Please design the block that carries the robot's arm on its slewing bearing.

Datum: the bearing's axis and top face, x rearward. The bearing's inner ring has a 35 mm bore, is 66 mm across and has eight M4 threads on a 45 mm circle. Its outer ring, 95 mm across, stands still at the same height. A 19.04 mm square shaft with 4 mm corner radii comes up through the bore and turns the block with 40 N m, 60 at peak; the block is pressed onto it.

Two upright side plates, 70 mm apart inside, carry the arm. Each is held by M6 screws at x = -28, 28 and 48 and placed by 6 mm dowels at x = -17 and 38, all 7.5 mm above the datum face.

The stretched arm tips the block with 175 N m. It works outdoors. One per robot, 100 a year.

Everything here must be square to one axis: bearing, driving square and arm plates. I mill it from a 6061-T6 block and cut pilot and square in the same set-up.

The body is 92 x 70 x 12 mm. Underneath, a boss of 56 mm diameter and 1.5 mm height bears on the inner ring only, so the body clears the standing outer ring by that 1.5 mm. A 34.96 mm pilot goes 3 mm into the bearing's bore and centres it.

Eight M4 screws hold the tipping moment. The worst one sees about 2 x 175 / (8 x 0.0225) = 1.9 kN, half of the 3.9 kN or so at which a stainless A2-70 screw yields. Their heads sink into 8 mm counterbores, which keeps the top clear.

The sides take the plates on 15 mm deep M6 threads. The dowel holes are 0.02 mm under size, so the dowels stay in the block when a plate comes off.

The part in CadQuery (millimetres):

```python
"""Turret base. z = 0 is the body's underside, 1.5 mm above the bearing's top face."""

import cadquery as cq

DOWEL_FIT = 0.02
SQUARE = 19
SQUARE_R = 4
TURRET_X, SLEW, SLEW_PCD = -140, (35, 95, 15), (45, 83)
BASE_T = 12
BASE_X = (-176, -84)
CHEEK_Y = 35
BASE_SCREW_X = (-168, -112, -92)
BASE_DOWEL_X = (-157, -102)
BASE_DOWEL_D = 6
CLEAR = {3: 3.4, 4: 4.5, 5: 5.5, 6: 6.6, 8: 9}


def side_holes(s, xs, d, depth):
    """Holes into the cheek face on side s, running towards the middle."""
    return (
        cq.Workplane("XZ", origin=(0, s * CHEEK_Y, BASE_T / 2))
        .pushPoints([(x - TURRET_X, 0) for x in xs])
        .circle(d / 2)
        .extrude(s * depth)
    )


square_hole = (
    cq.Workplane("XY", origin=(0, 0, -5))
    .box(SQUARE, SQUARE, BASE_T + 10, centered=(True, True, False))
    .edges("|Z")
    .fillet(SQUARE_R)
)

base = (
    cq.Workplane("XY", origin=(sum(BASE_X) / 2 - TURRET_X, 0, 0))
    .box(BASE_X[1] - BASE_X[0], 2 * CHEEK_Y, BASE_T, centered=(True, True, False))
    .union(cq.Workplane("XY").circle(56 / 2).extrude(-1.5))
    .union(cq.Workplane("XY").circle((SLEW[0] - 0.04) / 2).extrude(-4.5))
    .cut(square_hole)
    .faces(">Z")
    .workplane(origin=(0, 0, BASE_T))
    .polarArray(SLEW_PCD[0] / 2, 0, 360, 8)
    .cboreHole(CLEAR[4], 8, 4.5)
)

for s in (-1, 1):
    base = base.cut(side_holes(s, BASE_SCREW_X, 6, 15))
    base = base.cut(side_holes(s, BASE_DOWEL_X, BASE_DOWEL_D - DOWEL_FIT, 10))

result = base
```
